One rubber track of a pool robot runs round this frame, which closes the hull's left side. Datum: front wheel axis, y rear, z up, x outward from the mounting plane, mm. The idler axis is at (347.3, −29.4). Wheel and idler turn on bushes of 20.2 mm bore that reach x = 32.5; the wheel's web starts at x = 18.5, the idler's rim at x = 13.5 and the track at x = 6.5. Each of these bushes has a 4.2 mm notch in its flange, toward the rear, for a lug that keeps it from turning. A disc with a 9 mm hexagon, 1.3 mm deep, and a 3.5 mm thread-forming screw on the end of each stub hold wheel and idler on. Hull bosses, 8.1 mm across and 8.5 high, stand at (8, 45), (36, −32), (183, −34), (183, 3), (290, −41) and (290, −8). A 17.5 mm pinion bush sits at (47.5, 6.7), through a 23.4 mm hull opening, and a 24.3 mm brush bush at (−36.8, −30.9), with a 4 mm wide key toward the rear. A side cover has 37 mm round spring clips, 115 and 255 along the line of axles. The track pulls each axle with up to 80 N at x = 27, under chlorinated water. Yearly need: 30,000.

Strength is not the problem here. A hollow 20 mm stub sees only 80 N x 24 mm / 530 mm³ = 3.6 MPa at its root. But it stands on a 3 mm web, which would let it tilt and the track wander.

So ribs carry the moment away. Each stub has a ring round it, with spokes. Two spines, 24 mm high and 30 mm to each side of the line of axles, run from behind the wheel to the idler, where they drop to 12.5 mm to clear it. The ring at the wheel ends at 15.5 mm, under the web.

Six cups fit over the hull's bosses, and a screw through the end of each clamps it there. Two round sockets with an inner ledge hold the cover's clips. Bosses toward the hull give both bushes their length.

Stubs, ribs and cups all lie along x, so the frame is injection moulded in two halves without slides. ASA suits sun and pool water.

The part in build123d (millimetres):

```python
"""Left track frame.

Its origin is the front wheel's axis on the mounting plane; here x points to the rear, y up and z outward.
MOUNTS and the names in _Y and _Z are places in the whole robot, y to the rear and z up from the floor; on_frame brings them to this origin.
"""

import math
from build123d import *

DRAFT = 1
LEAST_DRAFT = 0.55
SMALL, LARGE = 2.9, 3.5  # thread-forming screws
PILOT = {SMALL: 2.3, LARGE: 2.7}
CLEAR = {SMALL: 3.3, LARGE: 3.9}
TOOTH_PITCH = 13.2
WHEEL_TEETH = 34
IDLER_TEETH = 20
WHEEL_R = WHEEL_TEETH * TOOTH_PITCH / (2 * math.pi)
IDLER_R = IDLER_TEETH * TOOTH_PITCH / (2 * math.pi)
BELT = 3.2
CLEAT = 4
WHEELBASE = 347.3
WHEEL_Y, WHEEL_Z = -158, WHEEL_R + BELT / 2 + CLEAT
IDLER_Y, IDLER_Z = WHEEL_Y + WHEELBASE, IDLER_R + BELT / 2 + CLEAT
CENTRES = math.hypot(WHEELBASE, WHEEL_R - IDLER_R)
SLOPE = math.degrees(math.atan2(WHEEL_R - IDLER_R, WHEELBASE))
FRAME_WEB, FRAME_RIM = 3, 5.8
STUB_END, STUB_R, DISC_HEX = 32.5, 10, 9
SOCKETS, SOCKET_R, SOCKET_TOP = (115, 255), 18, 31  # the side cover's clips, along the line of centres
MOUNTS, MOUNT_END = ((-150, 122), (-122, 45), (25, 43), (25, 80), (132, 36), (132, 69)), 8.5  # y, z of the frame's screws
FRAME_RIB, STUB_RING, SPINE, RIB_LOW, RIB_HIGH = 2.2, 20, 30, 12.5, 24  # ribs that keep the stub axles square against the track's pull
PINION_BOSS = 6
PINION_BOSS_D = 23
PINION_BUSH_D = 17.4
MODULE = 1.5
RING_TEETH = 82
PINION_TEETH = 18
GEAR_CENTRES = MODULE * (RING_TEETH - PINION_TEETH) / 2
MOTOR_ANGLE, BRUSH_ANGLE = 8, 220  # the fitted brush reaches 1.7 below the cleats, and the floor bends its fins by that
MOTOR_Y, MOTOR_Z = WHEEL_Y + GEAR_CENTRES * math.cos(math.radians(MOTOR_ANGLE)), WHEEL_Z + GEAR_CENTRES * math.sin(math.radians(MOTOR_ANGLE))
BRUSH_Y, BRUSH_Z = WHEEL_Y + GEAR_CENTRES * math.cos(math.radians(BRUSH_ANGLE)), WHEEL_Z + GEAR_CENTRES * math.sin(math.radians(BRUSH_ANGLE))
JOURNAL_R = 9.5
BRUSH_BOSS_R = 28
BRUSH_BOSS = 7


def rod(start, end, r, r_end=None):
    start, end = Vector(start), Vector(end)
    plane = Plane(start, z_dir=end - start)
    if r_end is None or abs(r_end - r) < 1e-6:
        return Solid.make_cylinder(r, (end - start).length, plane)
    return Solid.make_cone(r, r_end, (end - start).length, plane)


def post(x, y, root, tip, d, draft=DRAFT):
    """An upright boss, d across at its tip."""
    return rod((x, y, root), (x, y, tip), d / 2 + abs(tip - root) * math.tan(math.radians(draft)), d / 2)


def pin(x, y, start, end, d):
    return rod((x, y, start), (x, y, end), d / 2)


def bore(x, y, mouth, floor, d):
    """A cored hole with the least draft, d across at its floor."""
    return post(x, y, mouth, floor, d, LEAST_DRAFT)


def pilot(x, y, mouth, floor, screw_d):
    """The cored hole for a thread-forming screw; it has its size 6 mm in."""
    return bore(x, y, mouth, floor, PILOT[screw_d] - 2 * (abs(floor - mouth) - 6) * math.tan(math.radians(LEAST_DRAFT)))


def oblong(x0, x1, y0, y1, z, r):
    wire = Wire.make_polygon([(x0, y0, z), (x1, y0, z), (x1, y1, z), (x0, y1, z)])
    return Face(wire).fillet_2d(r, Face(wire).vertices()).outer_wire() if r else wire


def block(x0, x1, y0, y1, root, tip, r=0, draft=0.0):
    """A block with corners r that has these sizes at its root, and narrows toward its tip by the draft."""
    (x0, x1), (y0, y1), less = sorted((x0, x1)), sorted((y0, y1)), abs(tip - root) * math.tan(math.radians(draft))
    if not draft:
        return Solid.extrude(Face(oblong(x0, x1, y0, y1, root, r)), (0, 0, tip - root))
    return Solid.make_loft([oblong(x0, x1, y0, y1, root, r), oblong(x0 + less, x1 - less, y0 + less, y1 - less, tip, r and r - less)], ruled=True)


def rib(start, end, root, tip, thick):
    """An upright rib between two places, so thick at its root, with the least draft."""
    run = Vector(end) - Vector(start)
    return Pos(*start) * Rot(0, 0, math.degrees(math.atan2(run.Y, run.X))) * block(0, run.length, -thick / 2, thick / 2, root, tip, draft=LEAST_DRAFT)


def turned(*points):
    """A ring about z from its section, as (r, z); a third size rounds that corner."""
    section = Face(Wire.make_polygon([(r, 0, z) for r, z, *_ in points]))
    for r, z, radius in (point for point in points if len(point) == 3):
        section = section.fillet_2d(radius, [section.vertices().sort_by_distance((r, 0, z))[0]])
    return Solid.revolve(section, 360, Axis.Z)


def across(points, x0, x1):
    """A prism along x from its side view, as (y, z)."""
    return Solid.extrude(Face(Wire.make_polygon([(x0, y, z) for y, z in points])), (x1 - x0, 0, 0))


def ruled(*sections):
    return Solid.make_loft([s if isinstance(s, Wire) else Wire.make_polygon(s) for s in sections], ruled=True)


def zone(y0=-300, y1=300, z0=-50, z1=300, x0=-250, x1=250):
    return block(x0, x1, y0, y1, z0, z1)


def oval(out, z, short=0.0):
    """The track's pitch line grown by out, with the wheel at the origin and the idler on +x; short draws its ends together."""
    way = math.acos((WHEEL_R - IDLER_R) / (CENTRES - short))
    front, rear = (short / 2, WHEEL_R + out), (CENTRES - short / 2, IDLER_R + out)
    a, b = ((x + r * math.cos(way), r * math.sin(way)) for x, r in (front, rear))
    up, down = (lambda p: (p[0], p[1], z)), (lambda p: (p[0], -p[1], z))
    return Wire([Edge.make_line(up(a), up(b)), Edge.make_three_point_arc(up(b), (rear[0] + rear[1], 0, z), down(b)),
                 Edge.make_line(down(b), down(a)), Edge.make_three_point_arc(down(a), (front[0] - front[1], 0, z), up(a))])


def taper(z):
    """What the stub axles, their bushes and the hubs lose in radius up to z."""
    return (z - FRAME_WEB) * math.tan(math.radians(LEAST_DRAFT))


def on_frame(y, z):
    return y - WHEEL_Y, z - WHEEL_Z


AXLES = (on_frame(WHEEL_Y, WHEEL_Z), on_frame(IDLER_Y, IDLER_Z))
CLIPS = [(s * math.cos(math.radians(SLOPE)), -s * math.sin(math.radians(SLOPE))) for s in SOCKETS]
CHEEKS = ((*on_frame(BRUSH_Y + 6.5, BRUSH_Z + 5), BRUSH_BOSS_R), (*on_frame(-200, 115), 7.5))  # round bosses toward the brush


def bush_key(play=0.0):
    return block(JOURNAL_R + 1.5, JOURNAL_R + 3.5 + play, -2 - play, 2 + play, -BRUSH_BOSS - 0.5, 2.5 - BRUSH_BOSS + play)


def frame_ribs():
    """A ring round each stub axle, with spokes to the nearest screws, and two deep spines from the wheel to round the idler."""
    line, half, start = Rot(0, 0, -SLOPE), FRAME_RIB / 2, WHEEL_R + 3
    ring = lambda r, top, root=1: turned((r - half, root), (r + half, root), (r + half - 0.2, top), (r - half + 0.2, top))
    ray = lambda r, angle: (r * math.cos(math.radians(angle)), r * math.sin(math.radians(angle)))
    side = across([(-half, 1), (half, 1), (half - 0.25, RIB_HIGH), (0.25 - half, RIB_HIGH)], start, CENTRES)
    side -= Pos(CENTRES, 0) * post(0, 0, RIB_HIGH + 1, RIB_LOW, 2 * (IDLER_R + 2), 20)
    idler = [ring(STUB_RING, RIB_LOW), ring(SPINE, RIB_LOW), *(rib(ray(STUB_RING, a), ray(SPINE, a), 1, RIB_LOW, FRAME_RIB) for a in (0, 45, 90, -45, -90)),
             *(rib(ray(STUB_RING, a), (-55, y), 1, RIB_LOW - 1.5, FRAME_RIB) for a, y in ((130, 16.5), (-130, -16.5))), rib((-STUB_RING, 0), (SOCKETS[1] + SOCKET_R + 3 - CENTRES, 0), 1, RIB_LOW, FRAME_RIB)]
    ties = [rib((s, -SPINE), (s, SPINE), 1, RIB_LOW - 1.5, FRAME_RIB) for s in (math.hypot(*on_frame(y, IDLER_Z + (IDLER_Y - y) * math.tan(math.radians(SLOPE)))) for y, _ in MOUNTS[2::2])]
    rim, screws = 52.5, [Vector(*on_frame(y, z)) for y, z in MOUNTS[:2]]
    spokes = [(math.degrees(math.atan2(screw.Y, screw.X)), screw.length - 5) for screw in screws] + [(angle, rim) for angle in (42, 125, 165, 280)]
    pinions = [pin(*on_frame(y, z), -9, 30, MODULE * (PINION_TEETH + 2) + 5) for y, z in ((MOTOR_Y, MOTOR_Z), (BRUSH_Y, BRUSH_Z))]
    wheel = ring(STUB_RING, RIB_LOW + 3, -5).fuse(ring(rim, RIB_LOW, -5), *(rib(ray(STUB_RING, a), ray(r, a), -5, RIB_LOW + 2, FRAME_RIB) for a, r in spokes))
    wheel = wheel.cut(*pinions, zone(z1=1).cut(*(pin(x, y, -9, 2, 2 * r - 3) for x, y, r in CHEEKS)))
    return [wheel, *(line * shape for shape in (Pos(0, SPINE) * side, Pos(0, -SPINE) * side, *ties)), *(line * Pos(CENTRES, 0) * shape for shape in idler)]


def hexagon(flats, z0, z1):
    return Solid.extrude(Face(Wire.make_polygon([Vector(flats / math.sqrt(3), 0, z0).rotate(Axis.Z, 60 * k) for k in range(6)])), (0, 0, z1 - z0))


line, (bx, by), motor = Rot(0, 0, -SLOPE), on_frame(BRUSH_Y, BRUSH_Z), on_frame(MOTOR_Y, MOTOR_Z)
with BuildPart() as frame:
    add(line * ruled(oval(-0.9, 0), oval(-1, FRAME_RIM)))
    add([post(x, y, 0, -BRUSH_BOSS, 2 * r - 0.4) for x, y, r in CHEEKS])
    add(line * ruled(oval(-3.4, FRAME_WEB), oval(-3.3, FRAME_RIM + 1)), mode=Mode.SUBTRACT)
    add([post(x, y, FRAME_RIM + 1, FRAME_WEB - BRUSH_BOSS, 2 * r - 5.4) for x, y, r in CHEEKS], mode=Mode.SUBTRACT)
    # ribs, stub axles, brush bearing, cups over the tub's bosses and sockets for the cover
    add(frame_ribs())
    add([Pos(x, y) * turned((0, 1), (STUB_R, 1), (STUB_R, FRAME_WEB), (STUB_R - taper(STUB_END - 0.5), STUB_END - 0.5), (STUB_R - 0.8, STUB_END - 0.1), (0, STUB_END - 0.1)) for x, y in AXLES])
    add([block(x + STUB_R + 4, x + STUB_R + 8, y - 2, y + 2, 1, FRAME_WEB + 1.5) for x, y in AXLES])
    add([post(bx, by, -5, 3.8, 29), post(*motor, 1, -PINION_BOSS, PINION_BOSS_D)])
    add([post(*on_frame(y, z), 1, MOUNT_END + FRAME_WEB, 13.6) for y, z in MOUNTS])
    add([post(x, y, 1, SOCKET_TOP, 2 * SOCKET_R + 8) for x, y in CLIPS])
    add([Pos(x, y) * turned((0, -1), (STUB_R - 2.4, -1), (STUB_R - 2.9, STUB_END - 4), (3.7, STUB_END - 4), (3.5, STUB_END - 14), (0, STUB_END - 14)) for x, y in AXLES], mode=Mode.SUBTRACT)
    add([shape for x, y in AXLES for shape in (pilot(x, y, STUB_END, STUB_END - 12, LARGE), Pos(x, y) * hexagon(DISC_HEX + 0.2, STUB_END - 1.4, STUB_END))], mode=Mode.SUBTRACT)
    add([bore(bx, by, -10, 4.3, 2 * JOURNAL_R + 5), Pos(bx, by) * bush_key(0.15), bore(*motor, 4, -PINION_BOSS - 0.1, PINION_BUSH_D)], mode=Mode.SUBTRACT)
    add([shape for y, z in MOUNTS for shape in (post(*on_frame(y, z), -1, MOUNT_END, 8.6), pin(*on_frame(y, z), 0, 15, CLEAR[LARGE]),
                                                  post(*on_frame(y, z), 20, MOUNT_END + FRAME_WEB, 11))], mode=Mode.SUBTRACT)
    add([shape for x, y in CLIPS for shape in (post(x, y, -1, SOCKET_TOP - FRAME_WEB, 2 * SOCKET_R + 3), pin(x, y, 0, 40, 2 * SOCKET_R))], mode=Mode.SUBTRACT)

result = frame.part
```
